Two blades close on a flower's neck like shears. Yours is the upper one. Origin: the cutting point, blades shut; x points level towards the other blade, y along the edges to the rear, z up.

- The other blade's edge is at x = -1, from y = -18 to 47. Its level shearing face starts there at z = 0.58 and is 3 mm wide.
- Your seat slopes down at 30° towards -x, 3 mm above the parallel plane through the origin. It lies 19 to 33 mm down the slope, from y = 21 to 47. M3 threads are 26 mm down, at y = 24.5 and 43.5.
- Flowers enter ahead of y = 20.

Each blade moves 20 mm along its slope and cuts with 35 N. The shearing gap should be 0.1 mm, but the guides let the edges float by more. Sap, dust and washing. Five a year.

The seat slopes, but the other blade's shearing face is level. So the blade is a 1.5 mm strip bent to bring a level lip over it, with the underside at z = 0.68, which is the 0.1 mm gap.

Float could make the edges collide. A horn 6 mm wide at the rear end, behind the flower, reaches x = 7 and passes over the other edge first. A 22.5° ramp under it rises 1.2 mm, so it lifts over a misplaced edge before the cut. It can only push the blades apart: where float opens the gap beyond 0.1 mm, nothing on this blade closes it. Try one pair in the real guides, to see that filaments are cut and not folded between the blades, before the rest are made.

The cutting edge is raked by 2°. The overlap runs from 3.4 mm at the heel to 1.4 mm at the tip, so the edges cross at one point, which travels to the tip. Across a neck 10 mm wide the rake leads by only 0.35 mm, so it hardly lowers the force. The bevel is on top, and the underside stays flat for shearing.

I use 420 stainless, laser-cut and bent soft, hardened to 54 HRC, then ground on the lip's underside, which bending and hardening can warp by more than the 0.1 mm gap, and at the edge and ramp. Two slots give 1.5 mm of travel along the slope for setting the gap.

The part in CadQuery (millimetres):

```python
"""Upper blade."""

import math
import cadquery as cq

CLEAR = {3: 3.4, 4: 4.5, 5: 5.5, 6: 6.6}
INCLINE = 30
COS, SIN = math.cos(math.radians(INCLINE)), math.sin(math.radians(INCLINE))
GUIDE_Y = 34
HOLDER_W = 26
BLADE_T, BLADE_BACK, BLADE_Y, BLADE_BEVEL, BLADE_SET, BLADE_SCREWS = 1.5, 33, (-18, GUIDE_Y + HOLDER_W / 2), 22.5, 1.5, [(26, -9.5), (26, 9.5)]
OVERLAP = 2
SHEAR_GAP = 0.1
LIP_R = 2.5
SHIM_T = 3
RAKE, HORN_W, HORN_REACH, HORN_RAMP, HORN_R = 2, 6, 7, 3, 1  # the upper blade's horn leads the lower edge under it, and the raked edges then cross from the heel to the tip
HEEL_Y = BLADE_Y[1] - HORN_W - 2 * HORN_R
EDGE_U = -OVERLAP / 2 / COS
LIP_Z = SHEAR_GAP - EDGE_U * SIN
BLADE_L = BLADE_Y[1] - BLADE_Y[0]


def incline(side, y=0):
    """x runs down the slope from the cutting point, z is square to it; this blade's underside lies on the seat, at z = SHIM_T."""
    return cq.Plane(origin=(0, y, 0), xDir=(side * COS, 0, -SIN), normal=(side * SIN, 0, COS))


def on_slope(u, w):
    """x and z of a place on the other blade's slope; for this blade's slope, x is negated."""
    return u * COS + w * SIN, w * COS - u * SIN


def upper_edge(y):
    return OVERLAP / 2 + y * math.tan(math.radians(RAKE)), y


def upper_blade_blank():
    """Origin at the cutting point, blades shut: it lies on the sloping seat, and its lip is bent level, with the horn at its rear end."""
    x, z = on_slope(BLADE_BACK, SHIM_T)
    x_top, z_top = on_slope(BLADE_BACK, SHIM_T + BLADE_T)
    bend = (LIP_Z * COS - SHIM_T) / SIN
    bend_top = bend - BLADE_T * math.tan(math.radians(INCLINE / 2))
    mid_y = sum(BLADE_Y) / 2
    strip = (
        cq.Workplane("XZ", origin=(0, BLADE_Y[0], 0))
        .polyline([
            (-x, z), (bend, LIP_Z), (HORN_REACH, LIP_Z),
            (HORN_REACH, LIP_Z + BLADE_T), (bend_top, LIP_Z + BLADE_T), (-x_top, z_top),
        ])
        .close()
        .extrude(-BLADE_L)
        .edges("|Y").edges(cq.selectors.NearestToPointSelector((bend, mid_y, LIP_Z)))
        .fillet(LIP_R)
        .edges("|Y").edges(cq.selectors.NearestToPointSelector((bend_top, mid_y, LIP_Z + BLADE_T)))
        .fillet(LIP_R + BLADE_T)
    )

    tip, corner = upper_edge(BLADE_Y[0]), upper_edge(BLADE_Y[1] - HORN_W)
    throat = (
        cq.Workplane("XY", origin=(0, 0, LIP_Z))
        .polyline([tip, (HORN_REACH, tip[1]), (HORN_REACH, corner[1]), corner])
        .close()
        .extrude(BLADE_T)
        .edges("|Z").edges(cq.selectors.NearestToPointSelector((*corner, LIP_Z + BLADE_T / 2)))
        .fillet(HORN_R)
    )
    slots = (
        cq.Workplane(incline(-1, GUIDE_Y))
        .workplane(offset=SHIM_T)
        .pushPoints(BLADE_SCREWS)
        .slot2D(BLADE_SET + CLEAR[3], CLEAR[3])
        .extrude(BLADE_T)
    )
    return strip.cut(throat).cut(slots)


bevel = (
    cq.Workplane("XY")
    .box(BLADE_BACK, BLADE_L, 2 * BLADE_T)
    .translate((0, -BLADE_L / 2, BLADE_T))
    .rotate((0, 0, 0), (0, 1, 0), BLADE_BEVEL)
    .rotate((0, 0, 0), (0, 0, 1), -RAKE)
    .translate((*upper_edge(HEEL_Y), LIP_Z))
)

# the ramp under the horn
ramp = (
    cq.Workplane("XY")
    .box(3 * HORN_RAMP, 2 * HORN_W, BLADE_T)
    .translate((0, 0, -BLADE_T / 2))
    .rotate((0, 0, 0), (0, 1, 0), -BLADE_BEVEL)
    .translate((HORN_REACH - HORN_RAMP, BLADE_Y[1] - HORN_W / 2, LIP_Z))
)

result = upper_blade_blank().cut(bevel).cut(ramp)
```
